A fan's motor and the gearbox on its tail need a cover that keeps fingers out, lets out the heat of a 50 W motor and resists flame. Measure from the motor's rear face, along its axis. The motor is 84 mm across and 62 mm long, and the gearbox reaches 43 mm radius just behind it. Two 15 mm trunnions stand out on opposite sides, 22 mm ahead of the datum, and a third boss of that size lies 46 mm ahead in line with one of them. The gearbox offers two posts for 2.9 mm tapping screws, 65 mm behind and 13.5 mm either side of the axis, square to the trunnions. Between them a 16 mm boss runs back to 73 mm, and a crank turns at 87 mm, but its outer end bends forward and the pivot screw there comes to 74 mm. An 11 mm knob stem leaves on one trunnion side, 21 mm behind and 18.5 mm off the axis. The knob and the crank are fitted after the cover. A 6 mm lead needs a 12 mm hole for its grommet. The frame round the trunnions leaves 54 mm radius. Yearly need: 100,000.

A deep cup pushed on from behind covers both units and needs only the two gearbox posts to hold it. It is moulded in flame-retardant ABS with 2 mm walls. It runs from 58 mm ahead of the datum to 67 mm behind, and 1° of draft takes it from 47.5 mm radius at the mouth to 45.3 mm at the back.

The trunnions would stop a closed cup, so each side has a slot open to the mouth. It is 16 mm wide at its round end and widens to 18 mm. One slot also passes the third boss.

The fan blows forward, so it draws air in by 14 slots in the back with about 680 mm² of opening, and the air leaves round the motor, where 2.5 to 3.5 mm is left. The slots point along the mould's pull. The knob's 14 mm hole and the grommet's 12 mm hole are on opposite sides and need slides. The mouth itself is not fastened, so it can flex if pressed.

The model, in CadQuery:

```python
"""Motor cover. Z runs forward along the motor's axis, with the motor's rear face at Z = -116; the trunnions lie along X."""

import math

import cadquery as cq

WALL = 2
DRAFT = 1
TAPPING_HOLE = 3.2
RIB_H = 7
REAR_Z = -48
REAR_PLATE_T = 2.5
MOTOR_L = 62
TRUNNION_D = 15
MOTOR_Z = REAR_Z - RIB_H / 2 - REAR_PLATE_T
MOTOR_BACK = MOTOR_Z - MOTOR_L
COVER_R = 47.5
COVER_FRONT = -58
COVER_CORNER = 12
VENTS = 14
VENT_R = 26.5
LEAD_Z = -139
LEAD_HOLE = 12
WORM_M = 0.6
WORM_PITCH_D = 6.9
WHEEL_TEETH = 50
WHEEL_R = WORM_M * WHEEL_TEETH / 2
WHEEL_X = 21
WHEEL_Y = WORM_PITCH_D / 2 + WHEEL_R
OUT_BOSS_D = 16
COVER_X = 65
COVER_SCREW_Y = 13.5
KNOB_HOLE = 14
GIMBAL_Z = -94


def cover_body(inset):
    back = MOTOR_BACK - COVER_X - WALL + inset
    front_r = COVER_R - inset
    back_r = front_r - (COVER_FRONT - back) * math.tan(math.radians(DRAFT))
    return (
        cq.Workplane("XZ")
        .polyline([(0, COVER_FRONT), (front_r, COVER_FRONT), (back_r, back), (0, back)])
        .close()
        .revolve(360, (0, 0), (0, 1))
        .faces("<Z")
        .edges()
        .fillet(COVER_CORNER - inset)
    )


half, end = TRUNNION_D / 2 + 0.5, GIMBAL_Z - TRUNNION_D / 2 - 1

back_openings = (
    cq.Workplane("XY", origin=(0, 0, MOTOR_BACK - COVER_X))
    .circle(OUT_BOSS_D / 2 + 1)
    .pushPoints([(0, -COVER_SCREW_Y), (0, COVER_SCREW_Y)])
    .circle(TAPPING_HOLE / 2)
    .polarArray(VENT_R, 0, 360, VENTS)
    .slot2D(13, 4)
    .extrude(-WALL)
)

# passes over the trunnions
slot = (
    cq.Sketch()
    .polygon([
        (-half, end),
        (half, end),
        (half + 1, COVER_FRONT),
        (-half - 1, COVER_FRONT),
        (-half, end),
    ])
    .vertices("<Y")
    .fillet(TRUNNION_D / 2)
)
trunnion_slot = cq.Workplane("YZ").placeSketch(slot).extrude(COVER_R, both=True)

lead_hole = cq.Workplane("YZ").center(0, LEAD_Z).circle(LEAD_HOLE / 2).extrude(-COVER_R)

knob_hole = (
    cq.Workplane("YZ")
    .center(WHEEL_Y, MOTOR_BACK - WHEEL_X)
    .circle(KNOB_HOLE / 2)
    .extrude(COVER_R)
)

result = (
    cover_body(0)
    .cut(cover_body(WALL))
    .cut(back_openings)
    .cut(trunnion_slot)
    .cut(lead_hole)
    .cut(knob_hole)
)
```
